We need 1,000 seals a year for the belt cover on a welding robot's wrist, to keep dust and splashes out to IP54 at a flat machined face, with the cover held 0.8 mm off it. Take the driven pulley's axis as datum, with x toward the motor: the cover's edge is an arc of 39 mm radius round the axis, then two straight flanks that widen to y = ±50 mm and end square at x = 162 mm; its rim is 2.2 mm wide, with 10 mm round pads at seven M3 screws at (−33, 0), (0, ±33), (72, ±38) and (156.5, ±44). Inside lie a 55 mm flange round the axis, eight 5.5 mm screw heads on a 62 mm circle, the first 22.5° from x, and a motor plate at x = 81 to 135 mm and y = ±37 mm; the seal must clear them all.

Little room is left between the rim and the parts inside it, so the seal is a narrow band that widens only at the screws. It is cut from 1 mm NBR sheet on a steel-rule die, which makes such an outline as easily as a rectangle. The 0.8 mm gap squeezes it by 20%.

The band is 3.5 mm wide: the 2.2 mm rim and 1.3 mm to spare for placing it. Round the nose its inner edge runs at 35.5 mm, which clears the screw heads by 1.75 mm.

A band of that width could not hold the 3.4 mm screw holes, so each hole has a round pad of 9 mm, with 2.8 mm of rubber toward the inside. The pads at x = 72 mm end at 76.5 mm, 4.5 mm short of the motor plate. Those on the nose lie between the screw heads and end 1 mm outside the flange. They need that room: squeezed by 20%, the 2.8 mm of rubber grows by a quarter, or 0.7 mm, and about half of that goes toward the flange, which leaves about 0.65 mm. Pads of 10.5 mm would end only 0.25 mm from the flange, and their 3.55 mm of rubber would spread about 0.4 mm toward it, so they would meet it. The seven screws also keep the thin band in its place.

CAD program (FreeCAD, mm):

```python
"""A5 wrist gasket: the seal of the belt cover.

The driven pulley's axis is at x = 660 here, and x runs away from the motor: the brief's x is 660 less the x used here.
"""

import math
import FreeCAD as App
import Part
from FreeCAD import Vector

FOREARM_L = 660
GASKET_T = 1
CLEARANCE = {3: 3.4, 4: 4.5, 5: 5.5, 6: 6.6, 8: 9, 10: 11, 16: 18}  # ISO 273 medium, but for M16, where that is 17.5
COVER_NOSE = 39
COVER_REAR = 498
COVER_HALF = 50
COVER_SCREWS = [(503.5, 44), (588, 38), (660, 33), (693, 0)]
COVER_SPOTS = sorted({(x, side * z) for x, z in COVER_SCREWS for side in (-1, 1)})


def discs(d, spots):
    return [Part.makeCylinder(d / 2, GASKET_T, Vector(x, y, 0)) for x, y in spots]


def flat_gasket(outer, inner, spots, screw):
    return outer.cut([inner] + discs(CLEARANCE[screw], spots)).removeSplitter()


def wrist_cover_plate(inset):
    lean, rear = math.atan2(COVER_HALF - COVER_NOSE, FOREARM_L - COVER_REAR), COVER_REAR + inset
    r = COVER_NOSE - inset
    x, y = FOREARM_L + r * math.sin(lean), r * math.cos(lean)
    half = y + (x - rear) * math.tan(lean)
    nose = Part.Arc(Vector(x, -y, 0), Vector(FOREARM_L + r, 0, 0), Vector(x, y, 0)).toShape()
    sides = Part.makePolygon([Vector(x, y, 0), Vector(rear, half, 0), Vector(rear, -half, 0), Vector(x, -y, 0)])
    return Part.Face(Part.Wire([nose] + sides.Edges)).extrude(Vector(0, 0, GASKET_T))


# Pads of 9 mm stay clear of the flange when they are squeezed.
window = wrist_cover_plate(3.5).cut(discs(9, COVER_SPOTS))

result = flat_gasket(wrist_cover_plate(0), window, COVER_SPOTS, 3)
Part.show(result)
```
